The left arm of a toy delivery man links his shoulder to the shaft of the cart that he walks with. With the hip pin's axis and the cart's middle plane as datum, the hand lies on the outside of the shaft, whose face is 17 mm to the left, and is held there by the pin's 1.2 mm end. The shoulder is 5.4 mm behind and 27 mm above, on a pad 8.6 mm to the left, with another 1.2 mm pin end. Between the two the sleeve stands free of the body, so it will be squeezed and caught by children's fingers. It should read as a sleeve and a closed hand from the side. 40,000 a year, for indoor use.

The two seats are parallel but 8.4 mm apart sideways, so the arm has to step outward on its way down. A pressing from 0.5 mm DC01 steel does that in one piece.

Both ends are nearly flat, so that the pins can clamp them against pad and shaft. Each inner face has 0.05 mm of clearance before it is clamped. Between them the sleeve slopes outward and is curved across, down to a radius of 7 mm. The curve looks like cloth and also stiffens the free span, where a flat strip would bend more easily.

The outline gives a sleeve with a bent elbow, narrowing to a rounded hand. It is trimmed after forming, because the slope would otherwise distort the edge. Left as cut, that edge would keep its burr, and its corner would be sharper than square on the inside, just where a finger hooks behind the sleeve. So before the arm is painted it is tumbled until no burr is left and the corners are rounded to about 0.1 mm, which also helps the paint to cover them. The two holes are 1.4 mm, 0.2 mm over the pins, which lets both pins through the arm even if the step has sprung slightly.

The part in CadQuery (millimetres):

```python
"""Left arm."""

import math
import cadquery as cq

SIDE_T = 0.5  # the cart's side walls, which lie outside the shafts
ARM_T = 0.5
PIN_WIRE = 1.2  # the ends of the hip pin and the shoulder pin
PLAY = 0.2  # of a wire in a pierced hole
PIN_HOLE = PIN_WIRE + PLAY
CART_W = 35
INSIDE = CART_W / 2 - SIDE_T
SHOULDER = (5.4, 27)
PAD_DEPTH = 8.6
SHOULDER_Y, HAND_Y = PAD_DEPTH + 0.05, INSIDE + 0.05
ARM_FORM = [  # height, middle, depth of its inner face, radius of the section
    (32, 5.5, SHOULDER_Y, 60), (29, 5.5, SHOULDER_Y, 60), (26.5, 5.6, SHOULDER_Y, 60), (24, 5.9, 9, 20), (20, 6.7, 10.3, 9), (15.5, 7.3, 11.8, 7),
    (11.5, 6.2, 13.5, 7), (7.5, 3.4, 15.7, 7), (4.5, 1, 16.9, 12), (2, 0.1, HAND_Y, 60), (-1, 0, HAND_Y, 60), (-4, 0, HAND_Y, 60)]
ARM_SPAN, ARM_HOLES = 5.5, [(0, 0), SHOULDER]
SLEEVE_FRONT = [(2.5, 27), (3.1, 21), (4.6, 14), (2.2, 8.6), (-1.5, 4.3)]
HAND = [(-1.1, 3.3), (-2.3, 0.6), (-1.6, -1.8), (0.6, -2.3), (2.2, -0.6), (1.8, 2.4)]
SLEEVE_BACK = [(2.7, 2.7), (7, 7.2), (10.3, 12.6), (10, 19), (8.5, 27)]
SLEEVE_TOP = (5.5, 30)


def arm_form(near, far):
    """The body between two faces that lie near and far above the arm's inner face."""
    sections = []
    for k, (height, middle, depth, radius) in enumerate(ARM_FORM):
        above, below = ARM_FORM[max(k - 1, 0)], ARM_FORM[min(k + 1, len(ARM_FORM) - 1)]
        steep = math.hypot(1, (above[2] - below[2]) / (above[0] - below[0]))
        arcs = [[cq.Vector(middle + x, height, depth - radius + math.sqrt((radius + ARM_T * steep * (lift > 0)) ** 2 - x * x) + lift - ARM_T * (lift > 0))
                 for x in (-ARM_SPAN, 0, ARM_SPAN)] for lift in (near, far)]
        sections.append(cq.Wire.assembleEdges([
            cq.Edge.makeThreePointArc(*arcs[0]), cq.Edge.makeLine(arcs[0][2], arcs[1][2]),
            cq.Edge.makeThreePointArc(*arcs[1][::-1]), cq.Edge.makeLine(arcs[1][0], arcs[0][0])]))
    return cq.Workplane(obj=cq.Solid.makeLoft(sections))


def arm_outline():
    outline = (
        cq.Workplane("XY")
        .spline(SLEEVE_FRONT)
        .polyline([*HAND, SLEEVE_BACK[0]], includeCurrent=True)
        .spline(SLEEVE_BACK)
        .threePointArc(SLEEVE_TOP, SLEEVE_FRONT[0])
        .close()
        .extrude(25, both=True)
    )
    for (x, y), radius in zip(HAND, [0.5, 2, 1.5, 1.5, 1.5, 0.3]):
        outline = outline.edges(cq.selectors.NearestToPointSelector((x, y, 0))).fillet(radius)
    return outline


def make_left_arm():
    """Tumbled before it is painted: no burr, and corners rounded to about 0.1, which isn't drawn."""
    holes = cq.Workplane("XY").pushPoints(ARM_HOLES).circle(PIN_HOLE / 2).extrude(25)
    return arm_form(0, ARM_T).intersect(arm_outline()).cut(holes)


result = make_left_arm()
```
